- A fitter undoes this to change a motor brush, and it keeps the brush's contact plate pressed on a live sleeve.
- Datum: the plate's outer face. The plate is 7.5 x 19.2 and rests on the end of an 8 x 20 brass sleeve.
- The holder has an M22 x 1.5 thread from 1.9 to 8.9 above the datum; below the thread its bore is 20.5.
- The fingers of a snap-on cap come down to 9.4 above the datum.
- Needs 16,000 a year.
- The plate is at up to 165 V, so a hand tool on the outside must not touch live metal.
- Warm, dusty with carbon, turned by an ordinary flat screwdriver.

A metal screw would be live, so this one is moulded in bakelite, which also stands the heat.

It is 9 mm long and just clears the cap's fingers. The first 3 mm is a plain nose, 18 mm across, which passes the 20.5 mm bore and presses along nearly the whole length of the plate. The remaining 6 mm carries the M22 x 1.5 thread, with 0.9 mm chamfers at both ends so that it starts easily by hand in a deep hole.

The screwdriver slot is 2 mm wide, 2.5 mm deep and 16 mm long. It stops short of the thread at both ends, so the blade can't slide out sideways and the thread stays whole. Under the slot, 6.5 mm of insulation remains between the blade and the plate.

CAD program (build123d, mm):

```python
"""Brush screw."""

import math
from build123d import *

PLUG_D = 22
PLUG_NOSE = (18, 3)
PLUG_L = 9
PLUG_SLOT = (2, 2.5)
PLUG_CHAMFER = 0.9
DOWN = (Align.CENTER, Align.CENTER, Align.MAX)


def chamfered(outline):
    """The outline with each marked corner replaced by the two ends of its chamfer."""
    points = []
    for k, (r, z, *size) in enumerate(outline):
        for other in (outline[k - 1], outline[(k + 1) % len(outline)]) if size else ():
            part = size[0] / math.dist((r, z), other[:2])
            points.append((r + (other[0] - r) * part, z + (other[1] - z) * part))
        if not size:
            points.append((r, z))
    return points


def half_section(outline, rounded=(), radius=0):
    """The sketch that is revolved about z; the corners in rounded get a fillet."""
    with BuildSketch(Plane.XZ) as section:
        with BuildLine():
            Polyline(*chamfered(outline), close=True)
        make_face()
        if rounded:
            fillet([v for v in section.vertices() if any(math.dist((v.X, v.Y), p) < 1e-4 for p in rounded)], radius)
    return section.sketch


(nose_d, nose_l), (slot_w, slot_depth) = PLUG_NOSE, PLUG_SLOT
with BuildPart() as screw:
    revolve(half_section([(0, 0), (nose_d / 2, 0), (nose_d / 2 + 0.2, nose_l), (PLUG_D / 2, nose_l, PLUG_CHAMFER), (PLUG_D / 2, PLUG_L, PLUG_CHAMFER), (0, PLUG_L)]), Axis.Z)
    with Locations((0, 0, PLUG_L)):
        Box(nose_d - 2, slot_w, slot_depth, align=DOWN, mode=Mode.SUBTRACT)

result = screw.part
```
